- Joins a toy robot's arm to its shoulder and lets a child twist the arm 90 degrees each way.
- Datum: the shoulder screw, on the arm's axis; y up along the arm, x and z across it.
- Shoulder, ABS: bearing of 10.24 mm below y = -6.93, open to a radius of 8.4 mm above it. A roof at y = -3.7 takes a rubber ring, 7.5 mm bore and 1.5 mm cord, to be squeezed to 1.2 mm.
- Two stop blocks have faces at x = -4.5, from 4.6 mm outward on either side in z.
- Arm: bore of 10.06 mm from the tube's top at y = -18.5 down to y = -44. A 2.2 mm screw crosses it along z at y = -25.5, between posts that end 4.5 mm from the axis.
- Loads: 70 N along the arm, 0.45 N m of twist against a stop.
- 120,000 a year; indoors.

Pull and twist both pass through this peg, so it is one piece of acetal, which is tough and slides well on ABS. It is 10 mm thick and 40 mm long. The mould parts along its axis, and one moving core forms a through bore of 4.4 mm, widening to 5.2 mm, which keeps the walls near 2.5 mm.

A flange of 12.4 mm holds it in the shoulder. The weakest section is at the cross screw, where about 46 mm² remain: 70 / 46 = 1.5 MPa. Flats there seat the arm's posts. A nose of 7.5 mm centres the rubber ring.

The stop lug is 9 mm wide and reaches 8 mm from the axis, so its flank meets a block after 90 degrees. It is the hard-worked spot: 0.45 N m at 5.6 mm is 80 N on about 3.5 mm², or 23 MPa. That needs a test.

The model, in FreeCAD:

```python
"""Swivel peg. One tough piece from the shoulder to the middle of the arm, whose upper screw passes through it."""

import math
import FreeCAD as App
import Part
from FreeCAD import Vector

DRAFT = 1
BORE_DRAFT = 0.6
LEAD_IN = 0.3
SMALL = 2.2
SCREW_SEATS = {SMALL: (1.75, 2.5, 4.5, 4.7)}
STUB_R, STUB_BORE, STUB_FLANGE, STUB_TOP, STUB_UNDER, STUB_END = 5, 2.2, 6.2, -4.9, -6.9, -43.5  # the swivel peg
STUB_LUG_R, STUB_LUG_W, STUB_NOSE, STUB_SEAT = 8, 9, 3.75, 4.5
RING_GAP = 1.2
ARM_SCREWS = (-25.5, -54.5)


def tan(angle):
    return math.tan(math.radians(angle))


def polygon(points):
    return Part.Face(Part.makePolygon(points + points[:1]))


def turned(profile):
    """A profile of (radius, place along the axis) points, turned about Y."""
    face = polygon([Vector(r, y, 0) for r, y in profile])
    return face.revolve(Vector(0, 0, 0), Vector(0, 1, 0), 360)


def swivel_bore():
    start, end = STUB_TOP + RING_GAP, STUB_END - 0.5
    length = start - end
    return Part.makeCone(STUB_BORE, STUB_BORE + length * tan(BORE_DRAFT), length, Vector(0, start, 0), Vector(0, -1, 0))


nose, under = STUB_TOP + RING_GAP - 0.25, STUB_UNDER
peg = turned([(0, STUB_END - 0.1), (STUB_R - LEAD_IN, STUB_END), (STUB_R, STUB_END + LEAD_IN), (STUB_R, under), (STUB_FLANGE, under + 0.02),
              (STUB_FLANGE, STUB_TOP - 0.03), (STUB_NOSE, STUB_TOP), (STUB_NOSE, nose), (0, nose + 0.05)])

# stop lug
y0, y1, z = under + 0.05, STUB_TOP - 0.1, STUB_LUG_W / 2
lean = z * tan(BORE_DRAFT)
lug = polygon([Vector(0, y0, 0), Vector(0, y0 + lean, z), Vector(0, y1 - lean, z),
               Vector(0, y1, 0), Vector(0, y1 - lean, -z), Vector(0, y0 + lean, -z)]).extrude(Vector(20, 0, 0))
lug = lug.common(Part.makeCylinder(STUB_LUG_R, -under, Vector(0, 0, 0), Vector(0, -1, 0)))
peg = peg.fuse(lug).removeSplitter()

peg = peg.cut(swivel_bore())

peg = peg.cut(Part.makeCylinder(SCREW_SEATS[SMALL][1] / 2, 2 * STUB_R, Vector(0, ARM_SCREWS[0], -STUB_R)))
high = 6 - STUB_SEAT
for s in (1, -1):
    peg = peg.cut(Part.makeCone(7.6 / 2, 7.6 / 2 + high * tan(DRAFT), high, Vector(0, ARM_SCREWS[0], s * STUB_SEAT), Vector(0, 0, s)))

result = peg.removeSplitter()
Part.show(result)
```
